Please design the bearing housing under the turning spit of a doner machine; we need 150 a year. Heights are from the top face of the bridge it stands on.

- The bridge is 10 mm thick, with a 52.4 mm hole and four M8 threads on an 85 mm circle. Nothing may stick out below it, as a gearmotor hangs there.
- Two taper roller bearings 32006 (30 × 55 × 17) carry the shaft. The lower one starts at 11 mm, the upper one ends at 65 mm.
- Above them come a 0.5 mm shim, a retaining clip for a 55 mm bore (2 mm thick) and a 55 × 7 mm lip seal.
- A sloping deck with a 71 mm hole surrounds the housing at 66 to 70 mm. It is hosed down daily. The rotating hub starts at 80 mm.

The load is 3.4 kN downward and up to 600 N sideways.

Both bearings must share one axis, so I turn the housing in one piece and bore both seats in one chucking, to 54.97 mm for a press fit. Stainless 304 suits the wet deck.

The weight goes through the lower bearing onto a shoulder with a 46 mm bore. The pressure there is 3,400/711 = 4.8 MPa, which is low. A groove 58 mm across takes the clip above the shim. A groove only 2 mm wide, the same as the clip, would leave no play to snap it in. So I make it the 2.15 mm of DIN 472, from 65.35 to 67.5 mm: the clip lies against the upper face, and the play is below it.

The body is 68 mm outside, which leaves 1.5 mm all round in the deck's hole for sealant. Its wall is 6.5 mm, and 5 mm behind the clip groove. The rim ends at 78 mm, at least 8 mm above the deck, so water running down the slope does not reach the seal; 2 mm remain under the hub.

A flange 100 mm across and 10 mm thick takes four M8 screws in 9 mm holes. A 52 mm spigot centres the housing in the bridge and ends 1 mm short of its underside.

CAD program (FreeCAD, mm):

```python
"""Spit housing. Here z counts from the machine's floor; the bridge's top face, from which the brief counts, lies at z = 174."""

import FreeCAD as App
import Part
from FreeCAD import Vector
from math import cos, radians, sin

RIM_Z = 252
BRIDGE_Z, BRIDGE_T, FLANGE_T, HOUSING_D = 164, 10, 10, 68
HOUSING_Z = BRIDGE_Z + BRIDGE_T
SPIT_BEARING_Z = (185, 222)
SPIT_BORE = 54.97
HOUSING_BOLTS = [(42.5 * cos(radians(a)), 42.5 * sin(radians(a))) for a in range(0, 360, 90)]
SPIT_CLIP_Z = SPIT_BEARING_Z[1] + 17.5
CLEAR = {3: 3.4, 4: 4.5, 5: 5.5, 6: 6.6, 8: 9, 10: 11}


def holes(shape, z, spots, d, depth):
    return shape.cut([Part.makeCylinder(d / 2, depth, Vector(x, y, z)) for x, y in spots])


def turned(profile):
    """Revolves an outline (radius, height) about the z axis."""
    points = [Vector(radius, 0, height) for radius, height in profile]
    face = Part.Face(Part.makePolygon(points + points[:1]))
    return face.revolve(Vector(0, 0, 0), Vector(0, 0, 1), 360)


top, seat, r, clip = RIM_Z, SPIT_BORE / 2, HOUSING_D / 2, SPIT_CLIP_Z
part = turned([
    (23, BRIDGE_Z + 1), (25.5, BRIDGE_Z + 1), (26, BRIDGE_Z + 1.5), (26, HOUSING_Z),
    (50, HOUSING_Z), (50, HOUSING_Z + FLANGE_T), (r, HOUSING_Z + FLANGE_T),
    (r, top - 1), (r - 1, top), (seat + 0.5, top), (seat, top - 0.5),
    (seat, clip + 2), (29, clip + 2), (29, clip - 0.15), (seat, clip - 0.15),  # the groove leaves the clip 0.15 of play below
    (seat, SPIT_BEARING_Z[0]), (23, SPIT_BEARING_Z[0]),
])
part = holes(part, HOUSING_Z, HOUSING_BOLTS, CLEAR[8], FLANGE_T)

result = part
Part.show(result)
```
